- Base under one foot of a pallet station, which also ties a separate floor ramp to that foot.
- Datum: the foot's centre on the floor, with the ramp toward -y.
- The foot ends in a 63 mm square flange, 3 mm thick, with its underside 6 mm above the floor and four M6 clearance holes on a 46 mm square.
- The ramp's floor is 4 mm sheet, its underside also 6 mm up. It starts at y = -40, and has M6 clearance holes at (±25, -70) and an 11 mm hole for a floor anchor at (0, -70).
- The ramp's screws go in and out from above; nothing can be reached beneath.
- Loads: up to 4,900 N down through the foot, and 555 N pulling the ramp away.
- Stands on indoor concrete. Two per station, 100 a year.

Both neighbours sit 6 mm above the floor, so one flat 6 mm plate serves them. It is 90 mm wide and runs from y = 45 to y = -87, which puts 47 mm of it under the ramp and 17 mm beyond the screw centres.

The foot's four holes are countersunk from below, so the screw heads don't lift the plate off the floor. Under the ramp no nut can be held, so the two holes there are tapped M6. Six millimetres gives six turns of thread, and each screw sees only about 280 N. An M6 x 10 screw through the 4 mm sheet ends flush with the underside. An 11 mm hole between them lets the anchor pass through ramp and tie together.

The part under the ramp lies to one side of the foot and bears little of its load. On the 90 x 90 mm centred under the foot, 4,900 N presses the concrete with 0.6 MPa, which it bears easily. The plate is laser-cut from S235, countersunk, tapped and zinc plated, as paint would scrape off on the floor.

The part in build123d (millimetres):

```python
"""Ramp tie."""

from itertools import product as pairs
from build123d import *

KIT_PATTERN = list(pairs((-23, 23), (-23, 23)))  # the foot's four M6 holes, about its centre
CLEAR = {3: 3.4, 4: 4.5, 5: 5.5, 6: 6.6, 10: 11, 12: 13}
SINK = {4: 9.1, 6: 13.5}
FOOT_T, FOOT_PLATE = 6, 90
TIE_SCREWS = ((-25, -70), (25, -70))  # from the foot's centre; the ramp has a roller above them, which lifts out by hand
ANCHOR_AT = (0, -70)
X, Y, Z = Vector(1, 0, 0), Vector(0, 1, 0), Vector(0, 0, 1)
CUT = Mode.SUBTRACT


def plane(axis, at):
    return {"X": Plane.YZ.offset(at), "Y": Plane.XZ.offset(-at), "Z": Plane.XY.offset(at)}[axis]


def raise_sketch(sketch, axis, lo, hi, mode):
    extrude(sketch, amount=hi - lo, dir={"X": X, "Y": Y, "Z": Z}[axis], mode=mode)


def prism(axis, lo, hi, corners, mode=Mode.ADD):
    """An outline of corners (u, v) or (u, v, radius)."""
    with BuildSketch(plane(axis, lo)) as outline:
        Polygon(*(c[:2] for c in corners), align=None)
        for c in corners:
            if len(c) > 2 and c[2]:
                fillet(outline.vertices().sort_by_distance(c[:2])[0], c[2])
    raise_sketch(outline.sketch, axis, lo, hi, mode)


def oblong(u0, u1, v0, v1, r=0):
    return [(u0, v0, r), (u1, v0, r), (u1, v1, r), (u0, v1, r)]


def rounds(axis, lo, hi, d, points=((0, 0),), mode=Mode.ADD):
    with BuildSketch(plane(axis, lo)) as circles:
        with Locations(*points):
            Circle(d / 2)
    raise_sketch(circles.sketch, axis, lo, hi, mode)


def holes(axis, lo, hi, d, points=((0, 0),)):
    rounds(axis, lo, hi, d, points, CUT)


def sunk_holes(points, out, d, depth):
    """For ISO 10642 screws."""
    with Locations(*(Plane(p, z_dir=out) for p in points)):
        CounterSinkHole(CLEAR[d] / 2, SINK[d] / 2, depth, 90)


def level(points, z):
    return [(x, y, z) for x, y in points]


# A front foot's plate, which runs on under the ramp
with BuildPart() as plate:
    prism("Z", 0, FOOT_T, oblong(-FOOT_PLATE / 2, FOOT_PLATE / 2, TIE_SCREWS[0][1] - 17, FOOT_PLATE / 2, 8))
    sunk_holes(level(KIT_PATTERN, 0), -Z, 6, FOOT_T)
    holes("Z", 0, FOOT_T, 6, TIE_SCREWS)
    holes("Z", 0, FOOT_T, CLEAR[10], [ANCHOR_AT])

result = plate.part
```
